- This part limits how far an air spring can extend. It hangs from the spring's moving upper plate and catches under a fixed lip.
- Datum: the upper plate's lower face, at float height.
- Fixed lip: its top is 20 mm below the datum and its underside 30 mm below, with a 26 mm hole. The bore under it is 46 mm.
- A rubber bumper, 10 mm thick with a 30 mm hole, lies on the lip and stops the upper plate after 10 mm of fall.
- The catch must come after 9 mm of rise.
- The upper plate sways up to 5 mm each way, and the part may touch the hole or bore only at that limit.
- An M10 x 65 cap screw, with a 16 mm head, holds it from below. The screw needs 20 mm of thread in the plate.
- Load: 6.3 kN if the spring is fed 6 bar with nothing on it.
- Dry air; 1,200 a year.

The screw leaves 65 - 20 = 45 mm for the part's length, and the catch face must sit 30 + 9 = 39 mm below the datum. That gives a 6 mm head at the lower end.

The body is 15 mm across, which leaves 5.5 mm a side in the 26 mm hole. The head is 35 mm, with the same 5.5 mm in the 46 mm bore, and overlaps the lip by 4.5 mm all round when centred. A 10.5 mm hole clears the screw, and a 0.5 mm chamfer clears the fillet under its head.

That hole also lets the sleeve sit 0.25 mm off centre, which leaves 5.5 - 0.25 = 5.25 mm of sway before it can touch. A 16 mm body and 36 mm head would have exactly 5 mm a side, and with 0.5 mm of play in an 11 mm hole they could touch at 4.5 mm of sway, 0.5 mm too soon.

The load presses on the head's overhang while the screw's head supports its middle. With a 7.25 mm lever, 6.3 kN bends the 6 mm section at about 150 MPa, so I choose steel. Free-cutting 11SMnPb30 turns quickly from bar, and an 8 µm zinc coat keeps rust out of the spring. At full sway the head bears on one side, and that case should be load tested.

The part in build123d (millimetres):

```python
"""Stop sleeve, head down as fitted. Z = 0 is the head's lower face; the brief's datum is at z = 45."""

from build123d import *

FALL, RISE = 10, 9  # travel from the floating height
LIP_T = 10
BUMPER_T = 10
SLEEVE_D = 15  # body and head stay clear at 5 of sway, with the screw's play in the hole
SLEEVE_HEAD_D = 35
SLEEVE_HEAD_T = 6
SLEEVE_HOLE = 10.5
SLEEVE_LEAD = 0.5  # clears the fillet under the screw's head
SLEEVE_H = FALL + BUMPER_T + LIP_T + RISE + SLEEVE_HEAD_T
CUT = Mode.SUBTRACT


def rod(d, low, high, mode=Mode.ADD):
    with Locations((0, 0, (low + high) / 2)):
        Cylinder(d / 2, high - low, mode=mode)


with BuildPart() as sleeve:
    rod(SLEEVE_HEAD_D, 0, SLEEVE_HEAD_T)
    rod(SLEEVE_D, 0, SLEEVE_H)
    rod(SLEEVE_HOLE, 0, SLEEVE_H, CUT)
    chamfer(sleeve.edges().filter_by(GeomType.CIRCLE).group_by(Axis.Z)[0].sort_by(SortBy.RADIUS)[0], SLEEVE_LEAD)

result = sleeve.part
```
